A stub axle carries one wheel of a printer's base, well outside the block that holds it. Measured in mm from the wheel's inner bearing face, positive outwards, two 608 bearings (8 x 22 x 7) and a 5 mm spacer fill 0 to 19, and an M8 lock nut 9.2 high follows. A guard with a 16.02 mm bore is clamped round the axle from −12 to −1. The block's face is at −129.5, with a 16 mm bore 64 deep behind it, and an M6 set screw meets the axle from one side at −152.5. The rail presses up at +12 with 125 N in use and 660 N at worst, and the axle must neither turn nor slide. The wheels on one rail have a rib that runs in its slot; a 200 N push along the rail on the extended print unit presses such a wheel sideways with 145 N, 22 mm below the axle's middle. The yearly need is 1200.

The bending is worst at the block's face: 660 N x 141.5 mm = 93 N m. On a full 16 mm section that is 232 MPa, which C45 stands, so the axle keeps its full size where it leaves the block. The part inside is 15.97 mm over 38 mm, to slide into the bore.

The 16 mm runs on to −1, because the guard is clamped there. A 12 mm shoulder then bears on the bearing's inner ring only. The journal is 7.99 mm and 30 mm long, enough for the bearings, the spacer and the nut's thread. At its root the 660 N makes 660 x 12 / 50 = 158 MPa. With the print unit out, the 200 N push also presses a ribbed wheel sideways, which adds about 60 MPa.

A flat 7 mm wide and 1 mm deep takes the set screw, which so holds the axle against both turning and sliding. Bright bar needs turning only at its two ends. The flat is milled, and the steel is blackened.

The model, in FreeCAD:

```python
"""Wheel axle. It keeps its full size where it leaves the block; the set screw in the flat holds it both ways."""

import FreeCAD as App
import Part
from FreeCAD import Vector

B608 = (8, 22, 7)
JOURNAL_PLAY = 0.01
SHOULDER = 4
JOURNAL_THREAD = 11
PULLEY_W = 19
RAIL_X = 300
DECK_W = 320
COVER_T = 1.5
BLOCK_W = 64
BLOCK_X = DECK_W / 2 - COVER_T - BLOCK_W / 2
WHEEL_W = 24
AXLE_D = 16
AXLE_SEAT = 38
AXLE_FLAT = 7
AXLE_SCREW_X = 9
AXLE_REACH = RAIL_X - WHEEL_W / 2 - BLOCK_X


def block(x0, x1, y0, y1, z0, z1):
    return Part.makeBox(x1 - x0, y1 - y0, z1 - z0, Vector(x0, y0, z0))


def turned(profile):
    """A body of revolution about z through (diameter, z)."""
    points = [Vector(d / 2, 0, z) for d, z in profile]
    wire = Part.makePolygon(points + points[:1])
    return Part.Face(wire).revolve(Vector(0, 0, 0), Vector(0, 0, 1), 360)


def journal(bearing, start, end):
    """From its shoulder: the seat of two bearings and their spacer."""
    seat, shoulder = bearing[0] - JOURNAL_PLAY, bearing[0] + SHOULDER
    return [(shoulder, start - 1), (shoulder, start), (seat, start), (seat, end - 0.8), (seat - 1.6, end), (0, end)]


seat, face, flat = AXLE_D - 0.03, BLOCK_W / 2 - AXLE_REACH, AXLE_SCREW_X - AXLE_REACH
start = face - AXLE_SEAT
axle = turned([(0, start), (seat - 2, start), (seat, start + 1), (seat, face), (AXLE_D, face), (AXLE_D, -1), *journal(B608, 0, PULLEY_W + JOURNAL_THREAD)])
axle = axle.cut(block(AXLE_FLAT, AXLE_D, -AXLE_D, AXLE_D, flat - 3.5, flat + 3.5))

result = axle
Part.show(result)
```
